Behind a flap in a mobile robot's front panel, staff reach a main switch and a service socket. This part holds both.

Datum: x from the middle, y forward from the wheel axle, z from the ground, in mm.

- Floor plate: top at z = 35, M5 threads at (163, 359) and (187, 359). At x = 200 the plate ends at y = 369, against a rim that rises to z = 50.
- Flap opening: x 115 to 195, z 66 to 110.
- Switch: centred at (163, 103), screwed on from the front by two M3, 52.4 apart. Its 37 x 15 boss faces forward, and its body reaches 47 back.
- Socket: 20 mm thread, centred at (142, 78), held by a nut behind. Both mount against a plane at about y = 345.
- A neighbouring bracket ends at x = 123.
- Behind, a castor seat lies on the floor plate: x 165 to 245, 4 thick, its foot ending at y = 343.
- Hands push with up to 100 N on either device.
- 500 a year, dry indoor use.

Two devices on one upright plane above a flat floor call for a simple angle: one bend, cut by laser from 3 mm S235 and zinc plated.

The upright is 72 mm wide, from x = 127 to 199, which clears the neighbour by 4 mm. It rises to z = 116, leaving 5 mm of metal above the switch window. The foot points forward, so both screws go in from above and the space behind stays free for the switch body. It ends at y = 368, just inside the floor plate's edge. The upright's back, at y = 344, clears the castor seat by 1 mm.

A 100 N push on the switch bends the root by 100 x 66 = 6,600 N mm. Across 72 x 3 mm that is 6,600 / 108 = 61 MPa, well within S235.

The window is 38 x 16, half a millimetre clear all round the boss; the socket hole is 20.5.

CAD program (CadQuery, mm):

```python
"""Service bracket. Holds the main switch and the service inlet behind the front panel's flap."""

import cadquery as cq

CLEAR = {3: 3.4, 4: 4.5, 5: 5.5, 6: 6.6, 8: 9, 10: 11}  # ISO 273 clearance holes
CLEARANCE, FLOOR_T = 25, 10
FLOOR_Z = CLEARANCE + FLOOR_T
SERVICE_X, SERVICE_Y, SERVICE_FOOT, SERVICE_TOP, SERVICE_T, SERVICE_SCREWS = (127, 199), 347, 368, 116, 3, ((163, 359), (187, 359))
SWITCH_AT = (163, 103)
SWITCH_BOSS = (37, 15)
SWITCH_HOLES = 52.4
INLET_AT = (142, 78)
INLET_D = 20


def facing(y):
    """The upright plane at y that looks toward -y; its axes are x and z."""
    return cq.Workplane("XZ", origin=(0, y, 0))


SERVICE_BACK = SERVICE_Y - SERVICE_T
SWITCH_SCREWS = [(SWITCH_AT[0] + s * SWITCH_HOLES / 2, SWITCH_AT[1]) for s in (1, -1)]

switch_cutout = (
    cq.Sketch()
    .push([SWITCH_AT])
    .rect(SWITCH_BOSS[0] + 1, SWITCH_BOSS[1] + 1)
    .reset()
    .vertices()
    .fillet(1)
)

bracket = (
    cq.Workplane("YZ", origin=(SERVICE_X[0], 0, 0))
    .polyline([
        (SERVICE_BACK, SERVICE_TOP),
        (SERVICE_BACK, FLOOR_Z),
        (SERVICE_FOOT, FLOOR_Z),
        (SERVICE_FOOT, FLOOR_Z + SERVICE_T),
        (SERVICE_Y, FLOOR_Z + SERVICE_T),
        (SERVICE_Y, SERVICE_TOP),
    ])
    .close()
    .extrude(SERVICE_X[1] - SERVICE_X[0])
)
bracket = bracket.edges("<Y and <Z").fillet(2 * SERVICE_T)
bracket = bracket.edges(
    cq.selectors.NearestToPointSelector((sum(SERVICE_X) / 2, SERVICE_Y, FLOOR_Z + SERVICE_T))
).fillet(SERVICE_T)

bracket = (
    bracket.copyWorkplane(facing(SERVICE_Y))
    .placeSketch(switch_cutout)
    .cutBlind(SERVICE_T)
    .pushPoints(SWITCH_SCREWS)
    .circle(CLEAR[3] / 2)
    .cutBlind(SERVICE_T)
    .pushPoints([INLET_AT])
    .circle((INLET_D + 0.5) / 2)
    .cutBlind(SERVICE_T)
)
bracket = (
    bracket.copyWorkplane(cq.Workplane("XY", origin=(0, 0, FLOOR_Z + SERVICE_T)))
    .pushPoints(SERVICE_SCREWS)
    .hole(CLEAR[5], SERVICE_T)
)

result = bracket
```
